In a laboratory shaker a belt turns the crank shaft that swirls the tubes. This is the wheel on that shaft; it also carries the balance weight. Heights in mm above the drive's base.
- Shaft: 15 across. Above height 3 it has a flat, 6.5 from the axis, on the side away from the crank pin.
- Belt: round, 3 thick, centre line at height 12.5. On the motor it runs at 13 radius. The shaft must reach 1,500 rpm with the motor at 2,800 rpm at most.
- Motor torque: 80 N mm.
- Balance weight: rests on the wheel at height 15.5, with two M4 threads at radius 18.5, 45° either side of the flat's direction. It pulls outward with 0.00141 kg m x (157/s)² = 35 N and must stay opposite the pin.
- Clearance to the base: at least 1.
- 10,000 running hours; 3,000 a year.

The speeds allow a belt radius of at most 13 x 2,800 / 1,500 = 24.3 mm. I take 24 mm, so 1,500 rpm needs 2,770 rpm from the motor. The wheel is round but for a few holes, so it is turned from 6061-T6 bar.

The rim is 6 mm thick, and its upper face carries the balance weight. A half-round groove of 1.5 mm radius takes half of the belt's section and keeps it at its height.

Below the rim a hub, 28 mm across, runs down to 1.5 mm above the base. Its wall of about 6.5 mm gives an M4 set screw a full thread. The screw bears on the shaft's flat, so tightening it sets the wheel's angle, and the weight always lies opposite the crank pin. The bore has 0.03 mm of play, to slide on.

Two 4.5 mm holes pass the weight's screws from below. At radius 18.5 mm their 7 mm heads clear the hub by 1 mm.

The model, in build123d:

```python
"""Pulley."""

from math import cos, radians, sin
from build123d import *

slip = 0.03  # play of the bore on the shaft
collar_d = 15
collar_h = 24
belt_d = 3
belt_z = 12.5
pulley_r = 24
rim_h = 6
hub_d = 28
hub_z = 1.5
set_screw_z = 5.5
weight_screws = [(18.5 * sin(radians(a)), -18.5 * cos(radians(a))) for a in (-45, 45)]
edge_break = 0.4
CUT = Mode.SUBTRACT


def rounds(places, d, z0, z1, draft=0, on=Plane.XY, mode=Mode.ADD):
    """Circles, extruded from z0 to z1: bosses or holes."""
    with BuildSketch(on.offset(z0)) as sketch:
        with Locations(*places):
            Circle(d / 2)
    extrude(sketch.sketch, z1 - z0, taper=draft, mode=mode)


def turned(*points):
    """A profile of (radius, z), revolved about z."""
    with BuildSketch(Plane.XZ) as sketch:
        Polygon(*points, align=None)
    revolve(sketch.sketch, Axis.Z)


def level(part, z):
    """The edges that lie at one height."""
    return part.edges().filter_by(lambda edge: all(abs((edge @ t).Z - z) < 1e-4 for t in (0, 0.5, 1)))


def belt_wheel(r, hub, hub_bottom, bore, screw_d, screw_z):
    low, high = belt_z - rim_h / 2, belt_z + rim_h / 2
    with BuildPart() as wheel:
        turned((bore / 2, hub_bottom), (hub / 2, hub_bottom), (hub / 2, low), (r, low), (r, high), (bore / 2, high))
        chamfer([level(wheel, z).sort_by(SortBy.RADIUS)[-1] for z in (hub_bottom, low, high)], edge_break)
        with Locations((0, 0, belt_z)):
            Torus(r, belt_d / 2, mode=CUT)
        rounds([(0, screw_z)], screw_d, 0, hub, on=Plane.XZ, mode=CUT)
    return wheel.part


with BuildPart() as pulley:
    add(belt_wheel(pulley_r, hub_d, hub_z, collar_d + slip, 4, set_screw_z))
    rounds(weight_screws, 4.5, hub_z, collar_h, mode=CUT)

result = pulley.part
```
